A mains power supply draws 2.5 l/s of cooling air through its inner end, and this part closes that end against fingers and radio noise. Measured from the case's middle, underside and front, it ends flush at y 238, between side walls whose inner faces are at x ±51.85, a floor at z 1 and a roof at z 40. M3 screws come through both walls at y 231, z 13 and 33. A circuit-board tongue 48 wide and 1.6 thick passes out through it, centred at x 14, z 5.8, and must not touch it. No other opening may be wider than 5 mm. The yearly need is 20,000.

Stopping radio noise calls for metal that touches the case, so this is 1 mm galvanised steel from a progressive die, with a tab folded forward at each side. The tabs stand 103.4 apart outside, 0.15 clear of each wall, and the screws draw them tight. Each tab is 13 deep and carries two 4.2 holes for press-in M3 nuts, because the sheet alone would hold two turns of thread.

The air holes are 4.5 squares at 6 pitch, 16 by 5. They open 1600 mm2, so air enters at only 1.6 m/s, and the 1.5 ribs between them are wider than the sheet is thick. I pierce them in two alternating sets to keep the die strong.

Below them a window 50 x 4 gives the tongue 1 mm at each end and 1.2 above and below. The face is 38.8 high but the tabs only 36, so the bends stop short of its upper and lower edges.

The part in FreeCAD (millimetres):

```python
"""Rear grille."""

import FreeCAD as App
import Part
from FreeCAD import Vector

W, H, L = 108, 41, 238
T, BEND_R = 1, 0.8  # all sheet, and its inside radius
BEND = BEND_R + T
NEST = 0.15  # play on each side between parts that go into each other
BASE_W = W - 2 * (T + NEST)
WALL_X = BASE_W / 2 - T  # the walls' inner faces
CLINCH_HOLE = 4.2  # for the self-clinching M3 nuts
GRILLE_SCREWS = [(231, 33), (231, 13)]  # y, z
GRILLE_W, GRILLE_H, GRILLE_TAB, GRILLE_TAB_H = 2 * (WALL_X - NEST), H - 2 * T - 0.2, 13, 36
VENT, VENT_PITCH, VENT_GRID, VENT_Z = 4.5, 6, (16, 5), 24
CARD_WINDOW_H = 4
BOARD_Z = 5
BOARD_T = 1.6
CARD_X = 14
CARD_W = 48


def rounded_rect(width, height, x, z):
    box = Part.makeBox(width, T, height, Vector(x - width / 2, L - T, z - height / 2))
    edges = [e for e in box.Edges if abs(e.tangentAt(e.FirstParameter).y) > 0.9]
    return box.makeFillet(T / 2, edges)


def bend_block(width, y_max, radius):
    corner = Vector(-width / 2, y_max - GRILLE_TAB, (H - GRILLE_TAB_H) / 2)
    box = Part.makeBox(width, GRILLE_TAB, GRILLE_TAB_H, corner)
    edges = [
        e
        for e in box.Edges
        if abs(e.tangentAt(e.FirstParameter).z) > 0.9 and e.CenterOfMass.y > y_max - T / 2
    ]
    return box.makeFillet(radius, edges)


# the bent sheet: a plate with a tab on each side
inside = bend_block(GRILLE_W - 2 * T, L - T, BEND_R)
grille = bend_block(GRILLE_W, L, BEND).cut(inside)
plate_w = GRILLE_W - 2 * BEND
plate = Part.makeBox(plate_w, T, GRILLE_H, Vector(-plate_w / 2, L - T, (H - GRILLE_H) / 2))
grille = grille.fuse(plate).removeSplitter()

columns, rows = VENT_GRID
vent = rounded_rect(VENT, VENT, 0, VENT_Z)
vents = [
    vent.translated(
        Vector((i - (columns - 1) / 2) * VENT_PITCH, 0, (j - (rows - 1) / 2) * VENT_PITCH)
    )
    for i in range(columns)
    for j in range(rows)
]
card_window = rounded_rect(CARD_W + 2, CARD_WINDOW_H, CARD_X, BOARD_Z + BOARD_T / 2)
clinch_holes = [
    Part.makeCylinder(
        CLINCH_HOLE / 2, GRILLE_W + 2 * T, Vector(-GRILLE_W / 2 - T, y, z), Vector(1, 0, 0)
    )
    for y, z in GRILLE_SCREWS
]

result = grille.cut(vents + [card_window] + clinch_holes)
Part.show(result)
```
